At the top front of a circuit breaker's cradle, a cross member joins the two side walls and carries the control terminals. We need 3,000 a year, for indoor switchboards.

Measure from the cradle's middle, front edge and underside.

- Walls: inner faces 283 mm apart. Each has two countersunk 4.5 mm holes, 52 mm back, 380 and 415 mm high.
- Terminal block: 268.6 mm wide, from 360.5 to 430 mm high. Its flat back lies 73 mm behind the front edge and has 3.5 mm pilot holes at x = -108.5, -2 and 108.5, all 392 mm high.
- The breaker slides through underneath, with its top at 359 mm. Nothing may hang into its way.
- The cradle may not grow above 430 mm.
- Lifting: the 60 kg switch hangs from an eye in each wall, 22 mm behind the front edge. Slings at 45° pull each wall inward with 300 N.

The bridge has to hold two walls apart and back a plastic terminal block, with the breaker passing just below. A flat web with both ends folded forward does this. It is laser cut from 4 mm S235 and bent twice.

The web is 68.5 mm high and has no lip folded under the block, because the breaker's top passes only 1.5 mm beneath it. The end flanges are 37 mm deep and tapped M4, so the wall screws go in from outside and need no nuts behind the block.

The inside bend radius is 3.2 mm. That equals the gap between block and flange, so the block's back corners don't ride up on the bend.

The sling pull acts 53 mm in front of the web. If the bridge took it alone, the web would see 300 N x 53 mm / 171 mm³ = 93 MPa at a screw hole, which S235 bears. Three 4.5 mm holes let the block's screws in from behind.

The model, in build123d:

```python
"""Bridge."""

import math
from build123d import *

def polar(centre, radius, angle):
    return (centre[0] + radius * math.cos(math.radians(angle)), centre[1] + radius * math.sin(math.radians(angle)))


def heading(a, b):
    return math.degrees(math.atan2(b[1] - a[1], b[0] - a[0]))


def corners(points):
    """Each corner of an outline: its place, its radius, the heading into it and the turn that it makes."""
    for before, here, after in zip([points[-1], *points], points, [*points[1:], points[0]]):
        way = heading(before, here)
        yield here[:2], here[2] if len(here) > 2 else 0, way, (heading(here, after) - way + 180) % 360 - 180


CLEAR = {3: 3.4, 4: 4.5, 5: 5.5, 6: 6.6}  # machine screws that have no lock washer or jam nut go in with thread glue, but for those of the control terminals
WALL_X = 141.5
SHEET = 4
BRIDGE_FRONT, BRIDGE_Y, BRIDGE_Z, BRIDGE_SCREWS = 40, 73, (360.5, 429), [(52, 380), (52, 415)]  # it has no lip below the terminal block, so that the case passes under it
WAY_PITCH = 8.5
WAYS = [-87 + WAY_PITCH * k for k in range(25)]
BLOCK_SCREWS = [(x, 392) for x in (-WAYS[-2], WAYS[10], WAYS[-2])]
CUT = Mode.SUBTRACT
PLANES = {"x": lambda at: Plane.YZ.offset(at), "y": lambda at: Plane.XZ.offset(-at), "z": lambda at: Plane.XY.offset(at)}
RIGHT = (1, 0, 0)
REAR = (0, 1, 0)
UP = (0, 0, 1)
AXES = {"x": RIGHT, "y": REAR, "z": UP}


def outline(points):
    """A face through corners (u, v) or (u, v, radius)."""
    if sum(turn for *_, turn in corners(points)) < 0:
        points = points[::-1]
    runs = []
    for at, r, way, turn in corners(points):
        half = math.radians(abs(turn) / 2)
        crown = polar(at, r / math.cos(half) - r, way + turn / 2 + math.copysign(90, turn))
        runs.append([polar(at, -r * math.tan(half), way), crown, polar(at, r * math.tan(half), way + turn)] if r else [at])
    edges = []
    for run, following in zip(runs, [*runs[1:], runs[0]]):
        edges += [Edge.make_three_point_arc(*run)] if len(run) > 1 else []
        edges += [Edge.make_line(run[-1], following[0])] if math.dist(run[-1], following[0]) > 1e-6 else []
    return Face(Wire(edges))


def prism(axis, points, start, end, mode=Mode.ADD):
    extrude(PLANES[axis](start) * outline(points), amount=end - start, dir=AXES[axis], mode=mode)


def rounds(axis, d, centres, start, end, mode=Mode.ADD, draft=0):
    """Bosses or holes along an axis, d across at start."""
    length, way = abs(end - start), Vector(AXES[axis]) * math.copysign(1, end - start)
    seats = [Plane(PLANES[axis](start).from_local_coords(c), z_dir=way) for c in centres]
    small = d / 2 - length * math.tan(math.radians(draft))
    add([Solid.make_cone(d / 2, small, length, seat) if draft else Solid.make_cylinder(d / 2, length, seat) for seat in seats], mode=mode)


def bores(axis, d, centres, start, end, draft=0):
    rounds(axis, d, centres, start, end, CUT, draft)


def folded(axis, path, start, end, t, r=None):
    """Sheet of thickness t bent along its middle line path, with the inside radius r (t if not given)."""
    r, ways = r or t, [heading(a, b) for a, b in zip(path, path[1:])]
    faces = {1: [], -1: []}
    for at, way, onward in zip(path, [ways[0], *ways], [*ways, ways[-1]]):
        turn = (onward - way + 180) % 360 - 180
        for hand, face in faces.items():
            face.append((*polar(at, hand * t / 2 / math.cos(math.radians(turn / 2)), way + turn / 2 + 90), 0 if abs(turn) < 1e-6 else r if hand * turn > 0 else r + t))
    prism(axis, faces[-1] + faces[1][::-1], start, end)


def channel(web_y, flange_y, z0, z1, screws):
    """A cross member between the walls, its ends folded forward and tapped M4."""
    edge, mid = WALL_X - SHEET / 2, web_y + SHEET / 2
    folded("z", [(-edge, flange_y), (-edge, mid), (edge, mid), (edge, flange_y)], z0, z1, SHEET, 0.8 * SHEET)
    bores("x", 4, screws, -WALL_X, WALL_X)


with BuildPart() as bridge:
    channel(BRIDGE_Y, BRIDGE_FRONT, *BRIDGE_Z, BRIDGE_SCREWS)
    bores("y", CLEAR[4], BLOCK_SCREWS, BRIDGE_Y, BRIDGE_Y + SHEET)

result = bridge.part
```
